The driven wheel of a toy car's track is built from two halves on one shaft. This half sits next to the body. Datum: middle of the track's width, w outward, mm.

- Shaft: a hexagon 5.9 over flats at a shoulder at w −15, narrowing outward by 0.5° a side.
- Outer half: its face is at w 2.5. A round spigot on it, 9.2 across there, reaches in to w −7 round the hexagon. Either half may go on in any of six positions, and the two must still drive the track together.
- Side frame: an eye of 20.1 bore and 38 outside, from w −2.2 to 2.2, runs on this half.
- Track: its inner face lies at radius 24.75 and its band is 1.8 thick. Lugs at 6.66 pitch along the band's middle are 3.5 deep, 21 long, and 2.4 thick narrowing to 0.9.
- The body's wall stands at w −17.5.
- Torque 0.07 N m; wheel load 37 N.
- 300,000 a year.

The track's pitch settles the cogs. 2π x 25.65 / 6.66 = 24.2, so there are 24. That is four to each flat of the hexagon, and the two halves line up in any position.

The half is moulded in ABS with 1.3 mm walls. Every step faces the same way, so it needs no slides. The drum has a radius of 21 mm, which leaves the lugs 0.25 mm. The flange rises to 24.75 mm and carries the band. The cogs end at 24.3 mm, so they push on the lugs without lifting the band.

A hub of 19.5 mm reaches through the frame's eye with 0.6 mm of play. Inside it a round seat takes the outer half's spigot with 0.15 mm of play, so the two halves support each other under the wheel's load. The hexagonal socket has 0.1 mm of play and the shaft's own taper. Three ribs join the socket to the drum.

The part in build123d (millimetres):

```python
"""Inner drive half."""

from math import copysign, radians, tan
from build123d import *

RIB = 1.0  # at its tip
DRAFT = 0.75
RIB_DRAFT = 0.5
WHEEL_R = 24.75  # the band lies tight on the rims, without its slack
DRUM_R = 21
WHEEL_WALL = 1.3
FLANGE_W, RIM_W = 11.5, 14.5
GAP_W = 2.5  # half the gap between the halves of a wheel
COGS, COG_R, COG_ROOT, COG_TIP = 24, 24.3, 2.9, 2.0  # four to a flat of the hexagon, so that the two rings line up however the halves go on
JOURNAL_R = 9.75
SOCKET_R = 4.6
SPIGOT_W, SPIGOT_PLAY = -7, 0.15  # the outer half reaches into the inner, round the shaft's hexagon
WHEEL_RIBS = 3
SHOULDER_W = -15
HEX_AF, HEX_PLAY = 5.9, 0.1  # over the flats at the shoulder


def lean(height, draft=DRAFT):
    return height * tan(radians(draft))


def both_sides(half):
    """An outline that is symmetric about its first axis, from the half of it that lies above."""
    return [(u, -v, *r) for u, v, *r in half] + half[::-1]


def outline(points, inset=0):
    """A sketch through points (u, v) or (u, v, corner radius), set in by inset."""
    at = [Vector(p[:2]) for p in points]
    hand = copysign(1, sum(a.cross(b).Z for a, b in zip(at, at[1:] + at[:1])))
    inward = [Vector(0, 0, hand).cross(b - a).normalized() for a, b in zip(at, at[1:] + at[:1])]
    at = [p + (a + b) * (inset / (1 + a.dot(b))) for p, a, b in zip(at, inward[-1:] + inward, inward)]
    with BuildSketch() as sketch:
        Polygon(*at, align=None)
        for corner, point in zip(at, points):
            if len(point) > 2:
                fillet(sketch.vertices().sort_by_distance(corner)[0], point[2] - inset)
    return sketch.sketch


def tower(points, root, tip, inset=0, draft=DRAFT):
    """A plan that has its size at the height root and narrows toward tip."""
    block = Solid.extrude((Pos(0, 0, root) * outline(points, inset)).face(), (0, 0, tip - root))
    sides = block.faces().filter_by(Axis.Z, reverse=True)
    return block.draft(sides, Plane((0, 0, root), z_dir=(0, 0, tip - root)), draft) if draft else block


def rib(a, b, tip, root, thick=RIB):
    """A rib from a to b in plan, thick at its tip and wider toward its root."""
    a, b = Vector(a), Vector(b)
    side = Vector(0, 0, 1).cross(b - a).normalized() * (thick / 2)
    return tower([tuple(p)[:2] for p in (a - side, b - side, b + side, a + side)], tip, root, draft=-RIB_DRAFT)


def turned(points):
    """A section (r, w) or (r, w, corner radius) turned about z."""
    return Solid.revolve((Plane.XZ * outline(points)).face(), 360, Axis.Z)


def hexagon(w0, w1, play=0):
    """The tapered hexagon of the shaft, or with play the socket for it."""
    with BuildPart() as key:
        with BuildSketch(Plane.XY.offset(w0)):
            RegularPolygon((HEX_AF + play) / 2 - lean(w0 - SHOULDER_W, RIB_DRAFT), 6, major_radius=False)
        extrude(amount=w1 - w0, taper=RIB_DRAFT)
    return key.part


def cogs(way):
    """The toothed ring of a drive wheel's outer (way 1) or inner (-1) half; a gap faces +x."""
    tooth = tower(both_sides([(DRUM_R - 0.6, COG_ROOT / 2 + 0.1), (COG_R, COG_TIP / 2 + 0.1, 0.5)]), way * (FLANGE_W + 0.6), way * (GAP_W + 0.3), draft=RIB_DRAFT)
    return [tooth.rotate(Axis.Z, (k + 0.5) * 360 / COGS) for k in range(COGS)]


toothed = True

t, back = WHEEL_WALL, SHOULDER_W + 0.1
seat_r, floor = SOCKET_R + SPIGOT_PLAY / 2, SPIGOT_W - 0.3  # the seat of the outer half's spigot
with BuildPart() as half:
    add(turned([(2, GAP_W - 0.1), (JOURNAL_R - 0.5, GAP_W - 0.1), (JOURNAL_R - 0.05, GAP_W - 0.6), (JOURNAL_R, -GAP_W), (DRUM_R - 0.15, -GAP_W, 0.5), (DRUM_R, -FLANGE_W),
                (WHEEL_R - 0.05, -FLANGE_W - 0.2, 0.5), (WHEEL_R, -RIM_W), (WHEEL_R - t, -RIM_W), (WHEEL_R - t - 0.05, -FLANGE_W - t), (DRUM_R - t, -FLANGE_W - t),
                (DRUM_R - t - 0.15, -GAP_W - t), (JOURNAL_R - t, -GAP_W - t), (JOURNAL_R - t - 0.1, GAP_W - t), (seat_r + t + 0.1, GAP_W - t), (seat_r + t, floor - t),
                (SOCKET_R + 0.1, floor - t), (SOCKET_R, back), (2, back)]))
    for r, root in ((DRUM_R, -GAP_W), (JOURNAL_R, GAP_W)):
        add([rib((SOCKET_R - 0.3, 0), (r - t / 2, 0), -FLANGE_W + 2, root - t / 2).rotate(Axis.Z, k * 360 / WHEEL_RIBS) for k in range(WHEEL_RIBS)])
    if toothed:
        add(cogs(-1))
    seat = turned([(0, floor), (seat_r - lean(GAP_W - floor, RIB_DRAFT), floor), (seat_r, GAP_W - 0.5), (seat_r + 0.5, GAP_W), (0, GAP_W)])
    add([seat, hexagon(back - 1, GAP_W + 1, HEX_PLAY)], mode=Mode.SUBTRACT)

result = half.part
```
